This lower half of a quadcopter's airframe, 200 a year, flies in showers and takes 2.4 N of lift from each rotor, and 50 N on the craft's back into feet at (−72.5, ±19.5) and (61, ±17) mm. From the rotors' middle on the shell's seam, x aft and z up, it carries motor mounts at (±49, ±61) in 81 mm bores, on three metal feet each, 4 × 9 × 1.52 mm and 42.8 mm out (the rear left one reaches in to y −17), and a shell that may shrink by up to 0.8% against it, and is drawn 0.4% large so that at most 0.4% is left either way. M2 screws hold boards at x −48 (pitch 20 × 20 mm) and x 81.5 (31 × 29 mm), a battery tray at (−16, ±12), (57, ±12), and a hatch at z −15.6, (−74, ±9), (92, ±15); the 62 × 30 × 28 mm battery enters below at x 20.5. It also holds four cable grommets in the belly's sides (x −42 and 8), an XT30 pair that meets at x −35.6, a control receiver at (83, −25.3), a barometer's O-ring at x 96, and in the belly's rear wall a slide switch and two 3 mm lamps.

So many seats at different heights suit one powder-printed piece in PA12, which needs no supports and no mould. Rings and belly are open below, so powder and rain both leave.

- **Rings:** 4.6 mm deep with 1 mm skins. Their flat top carries the shell.
- **Mount pockets:** 1.52 mm deep, so the feet lie flush in the seam, with at least 0.1 mm round them for adhesive and a nylon floor below.
- **Shell screws:** they pass through slots 2.4 mm wide that run toward the middle, which takes up the mismatch. Two flattened pegs locate the shell lengthwise.
- **Landing load:** a 4 mm post stands over each foot. The rear pair takes most, 50 × 72.5 / 133.5 / 2 = 13.6 N each, which on 12.6 mm² is 1.1 MPa.
- **Battery:** the rear left mount's foot would face the cells, so a fender covers it. Its face at y −16 is 1 mm from the battery, and a ramp leads the battery past it.

The model, in build123d:

```python
"""Frame."""

import math
from functools import cache
from build123d import *

ROTOR_X, ROTOR_Y = 49, 61
BORE, RING = 81, 93
WEB, WEB_R = 5.2, 2.5  # the bridge between a front and a rear ring
POCKET_Y, POCKET_R = 24.5, 3.5
ROTORS = [(-ROTOR_X, -ROTOR_Y), (ROTOR_X, -ROTOR_Y), (ROTOR_X, ROTOR_Y), (-ROTOR_X, ROTOR_Y)]
SPOKE_ANGLES = [-66, 108, -12, 66]  # the first of each ring's three spokes
BACK_HALF = 16.7
NOSE_X = -112
NOSE_HALF = 18.5
NOSE_CHEEK = 34
TAIL_X, TAIL_CHEEK = 105, 45
ROOT_R = 7
CORNER_R = 2
EDGE_R = 0.8
WALL = 1.6  # the cuts through the keel's walls are multiples of this deep
THIN, SKIN = 1.2, 1  # walls of the keel and its bulkhead; skins of the rings
SHRINK = 0.008
ALLOWANCE = SHRINK / 2
FRAME_X, FRAME_T = -79, 4.6  # its front end, and the depth of the lower rings
DECK_T = 1.6
KEEL_Z, KEEL_TOP_HALF, KEEL_HALF = -15.6, 20, 26
KEEL_TAPER_X, KEEL_END_X, KEEL_END_HALF, KEEL_R = 30, 98, 20.5, 3
KEEL_FLARE = math.degrees(math.atan2(KEEL_HALF - KEEL_TOP_HALF, -KEEL_Z - FRAME_T))
FLARE_Y, FLARE_Z = (KEEL_TOP_HALF + KEEL_HALF) / 2, (KEEL_Z - FRAME_T) / 2
GROMMET_XS = (-42, 8)
KEEL_INSIDE = KEEL_TOP_HALF - THIN / math.cos(math.radians(KEEL_FLARE))
DECK_WINDOWS = [  # x, y, length, width
    (-48, 0, 13, 33), (-70, 0, 14, 12), (-26, 0, 7, 22), (77, 0, 29, 22), (78, 0, 21, 34),
    *[(x, side * 15.8, 12, 4.4) for x in (-67.6, -28.4) for side in (-1, 1)]]
INLETS, VENT_PITCH, VENT_W, VENT_L = 6, 4.5, 2.2, 7  # on each side, in the rear rotor's wash
BULKHEAD_X, PHASE_Z, PHASE_SLOT = -21, -6.2, (5.6, 2.4)  # the rear motors' wires pass it by a slot each side
LAMP_Y = 9.5
LAMP_Z = -9
LAMP_D = 3
SPOKE_T = 1.52
SPOKE_FOOT_X, SPOKE_FOOT, SPOKE_FOOT_R = 42.8, (4, 9), 0.8
BOND_LINE, SPOKE_SEAT_TAPER = 0.1, 10  # round each foot
SWITCH_Z, SWITCH_BODY, SWITCH_SEAT = -10, (11.6, 4, 5), 4
SWITCH_LEVER, SWITCH_TRAVEL = (2.5, 2, 4), 2.5
PLAY = 0.3
LEAD_IN = 0.4
FOOT_POST_D = 4
FEET = [(x, side * y) for x, y in ((-72.5, 19.5), (61, 17)) for side in (-1, 1)]  # the craft's feet, under the hatch
RUBBER_GROMMET_HOLE = 5  # hole in the panel
RUBBER_GROMMET_T = 1.5  # panel thickness
RUBBER_GROMMET_OD = 8  # flange diameter
SUNK_D = 4.5
PRINTED_CLEAR = 2.4
INSERT_D, INSERT_L, INSERT_HOLE, BOSS_D = 3, 3, 5, 6
SCREW_ANGLES = [(43, 163, 283), (135, 239, 359), (217, 337, 97), (317, 77, 197)]  # beside the spokes' feet, as near as a driver passes the keel
PEG_D = 2.5
PEG_W = 1.6
PEG_H = 3
WEBS = [(0, -ROTOR_Y), (0, ROTOR_Y)]
HATCH_SCREWS = [(x, side * y) for x, y in ((-74, 9), (92, 15)) for side in (-1, 1)]
STACK_X = -48
STACK_PITCH = 20
STACK_Z = 4.6
STACK_HOLES = [(x * STACK_PITCH / 2, y * STACK_PITCH / 2) for x in (-1, 1) for y in (-1, 1)]
PHASE_Y = 15.8
XT30_X, XT30_Z = -35.6, -13  # where socket and plug meet
XT30_PITCH = 5
XT30_BODY = (10.2, 5.2)
XT30_KEY = 1.5
XT30_GRIP = 6
SLEEVE_D = 3.4
CLIP_W, CLIP_ROOT_Z, BARB = 4, -6, 0.5
BATTERY_X, BATTERY_Z, BATTERY, BATTERY_R = 20.5, -13, (62, 30, 28), 2.5
TAB_HOOD = (2.5, 24, 8)  # over the tabs at its front end; it lies under the deck, with 7 free ahead of it
HOOD_Z = BATTERY_Z + BATTERY_R + TAB_HOOD[2] / 2
FOAM = (50, 24, 3)
BUFFER, BUFFER_SQUEEZE = (14, 28, FOAM[2]), 0.5  # on the tray's end walls; they bear on the cells' body
BAY_X, BAY = BATTERY_X, (BATTERY[0] + 2 * (BUFFER[2] - BUFFER_SQUEEZE), 2 * KEEL_INSIDE)  # takes a pack 1 longer and 2 wider, with its strap
FENDER_Y, FENDER_L, FENDER_H, FENDER_R = BATTERY[1] / 2 + 1, 26, 3, 2  # on the bay's left wall, behind the strap
TRAY_POSTS = [(BAY_X + end * (BAY[0] + BOSS_D) / 2, side * 12) for end in (-1, 1) for side in (-1, 1)]
STOP_SEAT = 1.6  # the front posts stand on bosses, and their screws' heads lie so deep in the deck, away from the battery's hood
CHARGE_X = 81.5
CHARGE_Z = 1.6
CHARGE_PITCH = (31, 29)
CHARGE_HOLES = [(x * CHARGE_PITCH[0] / 2, y * CHARGE_PITCH[1] / 2) for x in (-1, 1) for y in (-1, 1)]
BAROMETER_AT, STATIC_BOSS_D, STATIC_ROOM_H, STATIC_PORT_D, STATIC_PORT_X = (14.5, 0), 9.4, 2.4, 1.6, 101.5
ORING_BORE, ORING_CORD, ORING_SEAT = 4, 1.5, 1.2
RECEIVER_SEAT = (8, 8, 3)
RECEIVER_AT = (83, -25.3, RECEIVER_SEAT[2])  # in the tail's cheek, above the seam, with only nylon under it
POWER_WIRE = 2.2
ON, UNDER = (Align.CENTER, Align.CENTER, Align.MIN), (Align.CENTER, Align.CENTER, Align.MAX)


def tan(degrees):
    return math.tan(math.radians(degrees))


def polar(radius, degrees, about=(0, 0)):
    return about[0] + radius * math.cos(math.radians(degrees)), about[1] + radius * math.sin(math.radians(degrees))


def level(z):
    return Plane.XY.offset(z)


def mirrored(half):
    """A closed outline from its half on the -y side."""
    return [*half, *[(x, -y) for x, y in reversed(half)]]


def shifted(points, x):
    return [(x + u, v) for u, v in points]


def at_height(points, z):
    return [(x, y, z) for x, y in points]


def with_allowance(points):
    return [(x * (1 + ALLOWANCE), y * (1 + ALLOWANCE)) for x, y in points]


RING_SCREWS = [polar((BORE + RING) / 4, angle, centre) for centre, angles in zip(ROTORS, SCREW_ANGLES) for angle in angles]
FRAME_SCREWS = with_allowance(RING_SCREWS)
STACK_SCREWS = shifted(STACK_HOLES, STACK_X)
CHARGE_SCREWS = shifted(CHARGE_HOLES, CHARGE_X)
STATIC_X = CHARGE_X + BAROMETER_AT[0]
SPIDER_PLACES = [Pos(*centre) * Rot(0, 0, angle) for centre, angle in zip(ROTORS, SPOKE_ANGLES)]


def on_flare(x, side):
    """A place half-way down the keel's sloping side, z pointing out of it."""
    return Plane((x, side * FLARE_Y, FLARE_Z), x_dir=(1, 0, 0), z_dir=(0, side, tan(KEEL_FLARE))).location


GROMMET_PLACES = [on_flare(GROMMET_XS[x > 0], math.copysign(1, y)) for x, y in ROTORS]
LAMP_PLACES = [Pos(KEEL_END_X - THIN - 1, side * LAMP_Y, LAMP_Z) * Rot(0, 90, 0) for side in (-1, 1)]
SWITCH_PLACE = Plane((KEEL_END_X - THIN - SWITCH_BODY[2], 0, SWITCH_Z), x_dir=(0, 1, 0), z_dir=(1, 0, 0)).location


@cache
def airframe_plan():
    """Fuselage, rings and webs from above."""
    nose_reach, tail_reach = 29, 21  # each cheek runs on until it lies inside its ring
    with BuildSketch() as plan:
        Polygon(*mirrored([
            (NOSE_X, -NOSE_HALF), (NOSE_X + nose_reach, -NOSE_HALF - nose_reach * tan(NOSE_CHEEK)), (-ROTOR_X, -POCKET_Y),
            (ROTOR_X, -POCKET_Y), (TAIL_X - tail_reach, -BACK_HALF - tail_reach * tan(TAIL_CHEEK)), (TAIL_X, -BACK_HALF)]), align=None)
        with Locations(*ROTORS):
            Circle(RING / 2)
            Circle(BORE / 2, mode=Mode.SUBTRACT)
        with Locations(*WEBS):
            Rectangle(2 * ROTOR_X - (RING + BORE) / 2, WEB)
        fillet([v for v in plan.vertices() if abs(v.X) < WEB and abs(abs(abs(v.Y) - ROTOR_Y) - WEB / 2) < 0.01], WEB_R)
        fillet([v for v in plan.vertices() if abs(v.X) < ROTOR_X and abs(abs(v.Y) - POCKET_Y) < 0.01], POCKET_R)
        fillet([v for v in plan.vertices() if abs(v.X) > ROTOR_X and POCKET_Y < abs(v.Y) < ROTOR_Y - RING / 4], ROOT_R)
        fillet(plan.vertices().group_by(Axis.X)[0] + plan.vertices().group_by(Axis.X)[-1], CORNER_R)
    return plan.sketch


def hollow_plan(plan, wall):
    """The room inside the walls of a plan, clear of the solid webs."""
    face = plan.face()
    with BuildSketch() as room:
        add(Face(face.outer_wire().offset_2d(-wall)))
        for opening in face.inner_wires():
            add(Face(opening.offset_2d(wall)), mode=Mode.SUBTRACT)
        with Locations(*WEBS):
            Circle(WEB, mode=Mode.SUBTRACT)
    return room.sketch


def keel_plan(inset, z, longer=0):
    with BuildSketch(level(z)) as plan:
        Polygon(*mirrored([(FRAME_X, -KEEL_HALF), (KEEL_TAPER_X, -KEEL_HALF), (KEEL_END_X + longer, -KEEL_END_HALF)]), align=None)
        fillet(plan.vertices().group_by(Axis.X)[-1], KEEL_R)
        if inset:
            offset(amount=-inset)
    return plan.sketch


def keel_body(inset, top):
    """The belly from the hatch's seam up to top: boat-shaped from below, its sides leaning in under the rings."""
    side = inset / math.cos(math.radians(KEEL_FLARE))
    with BuildPart() as keel:
        extrude(keel_plan(inset, KEEL_Z), amount=top - KEEL_Z)
        with BuildSketch(Plane.YZ):
            half = [(KEEL_HALF - side, KEEL_Z), (KEEL_TOP_HALF - side, -FRAME_T), (KEEL_TOP_HALF - side, 0)]
            Polygon(*half, *[(-y, z) for y, z in reversed(half)], align=None)
        extrude(amount=TAIL_X, both=True, mode=Mode.INTERSECT)
    return keel.part


def insert_holes(points, z):
    """Holes for heat-set inserts that enter from below at height z."""
    with BuildPart() as holes:
        with Locations(*at_height(points, z)):
            Cylinder(INSERT_D / 2, INSERT_HOLE, align=ON)
    return holes.part


def countersinks(points, z, depth):
    """Holes for countersunk screws that enter from below at height z."""
    with BuildPart() as holes:
        with Locations(*at_height(points, z)):
            Cone(SUNK_D / 2, PRINTED_CLEAR / 2, (SUNK_D - PRINTED_CLEAR) / 2, align=ON)
            Cylinder(PRINTED_CLEAR / 2, depth, align=ON)
    return holes.part


def spoke_seat():
    """The pocket for a spoke's foot, which lies along +x: it runs out into the bore, and widens toward the seam."""
    with BuildPart() as seat:
        with BuildSketch(level(-SPOKE_T)):
            with Locations((SPOKE_FOOT_X + SPOKE_FOOT[0] / 2 + BOND_LINE, 0)):
                RectangleRounded(2 * SPOKE_FOOT[0], SPOKE_FOOT[1] + 2 * BOND_LINE, SPOKE_FOOT_R, align=(Align.MAX, Align.CENTER))
        extrude(amount=SPOKE_T, taper=-SPOKE_SEAT_TAPER)
    return seat.part


def frame_plan():
    """The airframe's plan without the nose."""
    with BuildSketch() as plan:
        add(airframe_plan())
        with BuildSketch(mode=Mode.PRIVATE) as nose:
            with Locations((FRAME_X, 0)):
                Rectangle(-NOSE_X, 2 * ROTOR_Y, align=(Align.MAX, Align.CENTER))
            with Locations(*ROTORS):
                Circle(RING / 2, mode=Mode.SUBTRACT)
        add(nose.sketch, mode=Mode.SUBTRACT)
    return plan.sketch


def bulkhead():
    """Closes the keel between its air inlets and the hatch's outlets, so that the air goes up into the shell, forward over the boards and down again."""
    with BuildPart() as wall:
        with BuildSketch(Plane.YZ.offset(BULKHEAD_X)):
            Rectangle(2 * KEEL_HALF, -KEEL_Z, align=(Align.CENTER, Align.MAX))
            with Locations((-PHASE_Y, PHASE_Z), (PHASE_Y, PHASE_Z)):
                SlotOverall(*PHASE_SLOT, rotation=90, mode=Mode.SUBTRACT)
            with Locations((0, KEEL_Z)):  # the battery's pair lifts out of this notch
                RectangleRounded(XT30_PITCH + SLEEVE_D, XT30_Z + HOOD_Z - 2 * KEEL_Z, POWER_WIRE / 2, mode=Mode.SUBTRACT)
        extrude(amount=THIN / 2, both=True)
        add(keel_body(THIN / 2, -DECK_T), mode=Mode.INTERSECT)
    return wall.part


def foot_posts():
    with BuildPart() as posts:
        with Locations(*FEET):
            Cylinder(FOOT_POST_D / 2, -KEEL_Z, align=UNDER)
        add(keel_body(THIN / 2, -DECK_T), mode=Mode.INTERSECT)
    return posts.part


def plug_clip():
    """Two arms under the deck. Their barbs are ramped both ways, so that the XT30 pair is pushed in and pulled out by hand."""
    half, top, bottom = XT30_BODY[0] / 2, XT30_Z + XT30_BODY[1] / 2, XT30_Z - XT30_BODY[1] / 2
    arms = [[(side * y, z) for y, z in (
        (half + THIN, -DECK_T), (half + THIN, edge - 3 * BARB), (half + BARB, edge - 3 * BARB), (half - BARB, edge - BARB), (half, edge),
        (half, CLIP_ROOT_Z), (half - XT30_KEY, CLIP_ROOT_Z), (half - XT30_KEY, top))] for side, edge in ((-1, bottom + XT30_KEY), (1, bottom))]
    with BuildPart() as clip:
        with BuildSketch(Plane.YZ.offset(XT30_X + XT30_GRIP / 2)):
            Polygon(*arms[0], *reversed(arms[1]), align=None)
        extrude(amount=CLIP_W / 2, both=True)
    return clip.part


def battery_fender():
    """Covers the rear left spider's inner foot, which reaches into the bay, so that the cells meet no metal. Its ramp leads the battery past it."""
    with BuildPart() as fender:
        with BuildSketch(Plane.YZ.offset(BAY_X + BAY[0] / 2)):
            Polygon((-FENDER_Y, 0), (-KEEL_TOP_HALF, 0), (-KEEL_TOP_HALF, FENDER_Y - KEEL_TOP_HALF - FENDER_H), (-FENDER_Y, -FENDER_H), align=None)
        extrude(amount=-FENDER_L)
        front = fender.faces().sort_by(Axis.X)[0]
        fillet([e for e in front.edges() if e.center().Y > -KEEL_INSIDE and e.center().Z < -SKIN], FENDER_R)
    return fender.part


def static_port():
    """The seat of the O-ring, the barometer's own room within it, and the passage from there to the still air under the tail."""
    room_z = CHARGE_Z - STATIC_ROOM_H
    way = Vector(STATIC_PORT_X - STATIC_X, 0, -FRAME_T - room_z)
    with BuildPart() as port:
        with Locations((STATIC_X, 0, CHARGE_Z)):
            Cylinder(ORING_BORE / 2 + ORING_CORD + PLAY / 2, ORING_SEAT, align=UNDER)
            Cylinder(ORING_BORE / 2, STATIC_ROOM_H, align=UNDER)
        with Locations(Plane((STATIC_X, 0, room_z), z_dir=way)):
            Cylinder(STATIC_PORT_D / 2, way.length + STATIC_PORT_D, align=ON)
    return port.part


with BuildPart() as frame:
    extrude(frame_plan(), amount=-FRAME_T)
    fillet([e for e in frame.faces().sort_by(Axis.Z)[0].outer_wire().edges() if e.length > BORE], EDGE_R)
    with BuildSketch():  # rings and cheeks are open below, so they hold no water, and the shell stands on their flat top
        add(hollow_plan(frame_plan(), SKIN))
        with Locations(*RING_SCREWS):
            Circle(BOSS_D / 2, mode=Mode.SUBTRACT)
        with Locations((FRAME_X, 0)):
            Rectangle(KEEL_END_X - FRAME_X, 2 * KEEL_TOP_HALF, align=(Align.MIN, Align.CENTER), mode=Mode.SUBTRACT)
            Rectangle(TAIL_X - FRAME_X, BOSS_D, align=(Align.MIN, Align.CENTER), mode=Mode.SUBTRACT)  # round the static port
    channels = extrude(amount=SKIN - FRAME_T, mode=Mode.PRIVATE)
    with Locations((0, 0, -SKIN)):
        add(channels, mode=Mode.SUBTRACT)
    with Locations(*SPIDER_PLACES):  # a floor under each spoke's foot
        with PolarLocations(SPOKE_FOOT_X + SKIN / 4, 3):
            Box(SPOKE_FOOT[0] + SKIN / 2, SPOKE_FOOT[1] + 2 * THIN, SPOKE_T + THIN, align=UNDER)
    add(keel_body(0, -FRAME_T))
    add(keel_body(THIN, -DECK_T), mode=Mode.SUBTRACT)
    add(bulkhead())
    add(plug_clip())
    with BuildSketch():  # windows in the deck; the keel's flare leads the battery into its bay
        with Locations((BAY_X, 0)):
            Rectangle(*BAY)
        for x, y, length, width in DECK_WINDOWS:
            with Locations((x, y)):
                RectangleRounded(length, width, 2)
    extrude(amount=-DECK_T, mode=Mode.SUBTRACT)
    add(battery_fender())
    with BuildSketch():  # pegs
        with Locations(*WEBS):
            SlotOverall(PEG_D, PEG_W)
    extrude(amount=PEG_H)
    chamfer(frame.edges().group_by(Axis.Z)[-1], LEAD_IN)
    with Locations(*at_height(STACK_SCREWS, STACK_Z)):  # each insert sits on a shoulder, which its screw draws it against
        Cylinder(BOSS_D / 2, STACK_Z + DECK_T, align=UNDER)
        Cylinder(INSERT_D / 2, INSERT_L, align=UNDER, mode=Mode.SUBTRACT)
        Cylinder(PRINTED_CLEAR / 2, STACK_Z + DECK_T, align=UNDER, mode=Mode.SUBTRACT)
    with Locations(*at_height(HATCH_SCREWS, 0)):
        Cylinder(BOSS_D / 2, -KEEL_Z, align=UNDER)
    add(insert_holes(HATCH_SCREWS, KEEL_Z), mode=Mode.SUBTRACT)
    with Locations(*at_height(CHARGE_SCREWS, CHARGE_Z)):
        Cylinder(BOSS_D / 2, CHARGE_Z + FRAME_T - SKIN, align=UNDER)
        Cylinder(INSERT_D / 2, INSERT_L + 1, align=UNDER, mode=Mode.SUBTRACT)
    with Locations((STATIC_X, 0, CHARGE_Z)):
        Cylinder(STATIC_BOSS_D / 2, CHARGE_Z + FRAME_T - SKIN, align=UNDER)
    add(static_port(), mode=Mode.SUBTRACT)
    with BuildSketch():  # the shell's screws have slots that run toward its middle, and the tray's rear ones toward its front
        for middle, end in zip(RING_SCREWS, FRAME_SCREWS):
            SlotCenterPoint(middle, end, PRINTED_CLEAR)
        for x, y in TRAY_POSTS[2:]:
            SlotCenterPoint((x - ALLOWANCE * (x - TRAY_POSTS[0][0]), y), (x, y), PRINTED_CLEAR)
    extrude(amount=-FRAME_T, mode=Mode.SUBTRACT)
    with Locations(*at_height(TRAY_POSTS[:2], -DECK_T)):
        Cylinder(BOSS_D / 2, DECK_T + STOP_SEAT, align=ON)
        Cylinder(SUNK_D / 2, STOP_SEAT, align=ON, mode=Mode.SUBTRACT)
    add(countersinks(TRAY_POSTS[:2], STOP_SEAT - DECK_T, DECK_T), mode=Mode.SUBTRACT)
    with Locations(*SPIDER_PLACES):
        with PolarLocations(0, 3):
            add(spoke_seat(), mode=Mode.SUBTRACT)
    with Locations(RECEIVER_AT):
        Box(*RECEIVER_SEAT, align=UNDER)
    with Locations(*GROMMET_PLACES):
        Cylinder(RUBBER_GROMMET_OD / 2 + PLAY, RUBBER_GROMMET_T, align=UNDER)
        Cylinder(RUBBER_GROMMET_HOLE / 2, 3 * WALL, mode=Mode.SUBTRACT)
    with Locations(*[on_flare(ROTOR_X, side) for side in (-1, 1)]):  # air inlets
        with GridLocations(VENT_PITCH, 0, INLETS, 1):
            Box(VENT_W, VENT_L, 4 * WALL, mode=Mode.SUBTRACT)
    add(foot_posts())
    with Locations(*LAMP_PLACES):
        Cylinder((LAMP_D + PLAY) / 2, 2 * WALL, align=ON, mode=Mode.SUBTRACT)
    with Locations(SWITCH_PLACE * Pos(0, 0, SWITCH_BODY[2])):  # a collar round the switch, and the slot for its lever
        Box(SWITCH_BODY[0] + PLAY + 2 * SKIN, SWITCH_BODY[1] + PLAY + 2 * SKIN, SWITCH_SEAT, align=UNDER)
        Box(SWITCH_BODY[0] + PLAY, SWITCH_BODY[1] + PLAY, SWITCH_SEAT, align=UNDER, mode=Mode.SUBTRACT)
        Box(SWITCH_LEVER[0] + SWITCH_TRAVEL + 1, SWITCH_LEVER[1] + 1, THIN, align=ON, mode=Mode.SUBTRACT)

result = frame.part
```
